The cutter of a paddy mower hangs on a carriage that slides 60 mm up and down, and this part steadies the carriage's lower end by a tongue measuring 14 mm fore and aft and 20 mm across. The tongue's centre runs 20 mm behind the centreline of the front sill, a 20 mm square rail with a slot for M5 nuts along its underside, and at the top setting the tongue ends 10 mm below that underside; a stump presses it rearward with up to 470 N. The cutter arm's links sweep past 40 mm behind the sill's centreline, mud splashes everything, and 20 pieces a year are needed.

The tongue must slide freely but not tip, so it runs in a closed window in a flat plate screwed under the sill.

The window is 14.6 x 20.6 mm, which leaves 0.3 mm of play on each side. That is enough for grit and for a laser-cut edge. The plate is 5 mm 6061-T6, so the tongue still reaches 5 mm through it at the top setting.

A stump loads the strip behind the window, which is 7.7 mm wide. Taken as a plain beam over 20.6 mm, it sees 470 x 20.6 / 4 = 2,420 N mm, or 49 MPa. The plate ends 35 mm behind the sill's centreline, 5 mm short of the links.

Two screws 40 mm apart sit on the sill's centreline, either side of the window. The plate is tumbled and anodised.

The model, in build123d:

```python
"""Guide plate. Under the front sill; its origin is in the middle of the sill's underside, x points rearward and z points down."""

from build123d import *

CLEAR = {3: 3.4, 4: 4.5, 5: 5.5, 6: 6.6, 8: 9}  # clearance holes by thread
PLATE = 5
PROFILE = 20
HALF = PROFILE / 2
PIVOT_BACK = 120
LUG_W = 20
PRONG_X = (-87, -73)
GUIDE_PLAY = 0.3
GUIDE_W = 60
GUIDE_L = 44
GUIDE_HOLES = 40

with BuildPart() as plate:
    with BuildSketch():
        with Locations((1 - HALF, 0)):
            RectangleRounded(GUIDE_L, GUIDE_W, 4, align=(Align.MIN, Align.CENTER))
        with Locations((sum(PRONG_X) / 2 + PIVOT_BACK - PROFILE, 0)):
            Rectangle(PRONG_X[1] - PRONG_X[0] + 2 * GUIDE_PLAY, LUG_W + 2 * GUIDE_PLAY, mode=Mode.SUBTRACT)
        with GridLocations(0, GUIDE_HOLES, 1, 2):
            Circle(CLEAR[5] / 2, mode=Mode.SUBTRACT)
    extrude(amount=PLATE)

result = plate.part
```
